Two upright mast channels on a driverless stacker need their tops held together, while an inner mast stage rises between them.

Datum: the channels' front faces and the truck's centreline.

- The channels are 120 mm deep. Their outer faces are 750 mm apart, their inner edges 630 mm, and their tops level.
- The inner stage passes upward between them. Its two rails run 5 mm inside the channels' inner edges, their front faces level with the channels'. Its cross plates, 570 mm wide, reach 12 mm ahead of these faces. Leave at least 25 mm to the stage, for fingers.
- Nothing may stand above the channels' tops.
- A sheet housing begins 114 mm ahead. Its lid bolts down with four M8 screws, 62 and 94 mm ahead, 98 mm to each side.
- A lamp bracket hangs from one M8 screw, 77 mm ahead and 298 mm to the right.
- Two cable saddles sit underneath, each on two M4 screws 58 and 96 mm ahead, one 60 mm right and one 200 mm left.
- An off-centre load pushes one channel's top sideways with 1.2 kN.
- 200 a year, indoors.

A straight bar between the channels would block the rising stage, so the tie is a flat U that passes in front. It is plasma-cut from 25 mm S355 plate and welded to the channels, with its top flush with theirs.

The cross bar is 70 mm deep and starts 42 mm ahead of the channels, 30 mm clear of the stage. At each end an ear runs back 58 mm along the channel's outer face, so the weld holds on two sides. The ear stands 1.5 mm off, because the torch leaves a round inner corner.

Two arms join the bar to the channels. Flush with the channels' inner edges, they would end 5 mm from the stage's rails, and a rail's rising end could shear a finger against the tie's underside. So the arms' inner edges stand back 25 mm each, 680 mm apart. That leaves 30 mm to the rails, and 35 mm of each channel's front face to weld to, besides the ear.

The sideways push acts about 137 mm behind the bar's middle: 1,200 x 137 / 20,400 = 8 MPa. Where an arm, 55 mm wide, meets the bar, it is 1,200 x 102 / 12,600 = 10 MPa. Strength is no issue. The section is there for stiffness and for thread length.

The M8 holes are tapped right through. The saddles' M4 threads are blind, 9 mm deep, from below.

The part in build123d (millimetres):

```python
"""Top tie. x points forward, and its zero lies 2 mm ahead of the channels' front faces; y points left from the centreline, z up from the tie's underside."""

from build123d import *

SIDES = (-1, 1)  # right, left
UP = (0, 0, 1)
PITCH = {3: 0.5, 4: 0.7, 5: 0.8, 6: 1, 8: 1.25, 10: 1.5, 12: 1.75, 16: 2}  # ISO metric coarse
RAIL_X = -62
RAIL_Y = 375
RAIL_D = 120
RAIL_W = 60
RAIL_FRONT = RAIL_X + RAIL_D / 2
TIE_T, TIE_X, TIE_Y, TIE_BAR, TIE_EAR, TIE_R = 25, 110, 395, 70, -60, 65
TIE_ARM = RAIL_Y - RAIL_W + 25  # inner edges of the arms, 30 clear of the stage's rails for fingers
SADDLE_HOLES = (-19, 19)
SADDLE_THREAD = 9
BUNDLE_X, BUNDLE_SADDLES = TIE_X - TIE_BAR / 2, (-60, 200)  # the cable saddles under the tie
LID_HOLES = [(x, s * 98) for s in SIDES for x in (60, 92)]
SPOT_X = 75
SPOT_Y = -298


def seat(at, way=UP):
    """A place whose z axis points along way."""
    return Location(Plane(origin=at, z_dir=way))


def rods(d, starts, way, length, mode=Mode.ADD):
    with Locations(*[seat(start, way) for start in starts]):
        Cylinder(d / 2, length, align=(Align.CENTER, Align.CENTER, Align.MIN), mode=mode)


def bores(d, starts, way, depth):
    rods(d, starts, way, depth, Mode.SUBTRACT)


def level(spots, z):
    return [(x, y, z) for x, y in spots]


def outline(corners, plane=Plane.XY):
    """A polygon; a corner with a third number is rounded to that radius."""
    with BuildSketch(plane) as sketch:
        Polygon(*[corner[:2] for corner in corners], align=None)
        for corner in corners:
            if len(corner) > 2:
                fillet(sketch.vertices().sort_by_distance((*corner[:2], 0))[0], corner[2])
    return sketch.sketch


def both_sides(half):
    """Completes an outline that is symmetric about its first axis."""
    return half + [(corner[0], -corner[1], *corner[2:]) for corner in reversed(half)]


def slab(corners, thick, plane=Plane.XY, mode=Mode.ADD):
    extrude(outline(corners, plane), amount=thick, dir=plane.z_dir, mode=mode)


def spin(*runs, mode=Mode.ADD):
    """Revolves (diameter, z) points about z: the outside from the top down, then the inside likewise."""
    outside, inside = runs if len(runs) == 2 else (runs[0], [(0, runs[0][0][1]), (0, runs[0][-1][1])])
    points = list(dict.fromkeys((d / 2, z) for d, z in outside + inside[::-1]))
    revolve(outline(points, Plane.XZ), axis=Axis.Z, mode=mode)


def shaped_holes(profile, starts, way):
    with BuildPart(mode=Mode.PRIVATE) as tool:
        spin(profile)
    with Locations(*[seat(start, way) for start in starts]):
        add(tool.part, mode=Mode.SUBTRACT)


def tap_drill(d):
    return round(d - PITCH[d] + 0.001, 1)


def blind_threads(d, starts, way, depth):
    """Thread to depth, core hole three pitches further, and the drill's point."""
    core, floor = tap_drill(d), depth + 3 * PITCH[d]
    shaped_holes([(d, 0), (d, depth), (core, depth), (core, floor), (0, floor + 0.3 * core)], starts, way)


BUNDLE_SPOTS = [(BUNDLE_X + x, y) for y in BUNDLE_SADDLES for x in SADDLE_HOLES]

ear = RAIL_Y + 1.5  # the torch leaves a round corner
with BuildPart() as tie:
    slab(both_sides([(TIE_X - TIE_BAR, TIE_ARM, 15), (RAIL_FRONT, TIE_ARM), (RAIL_FRONT, ear, 1.5), (TIE_EAR, ear), (TIE_EAR, TIE_Y, 6),
                     (TIE_X, TIE_Y, TIE_R)]), TIE_T)
    bores(8, level(LID_HOLES + [(SPOT_X, SPOT_Y)], 0), UP, TIE_T)
    blind_threads(4, level(BUNDLE_SPOTS, 0), UP, SADDLE_THREAD)

result = tie.part
```
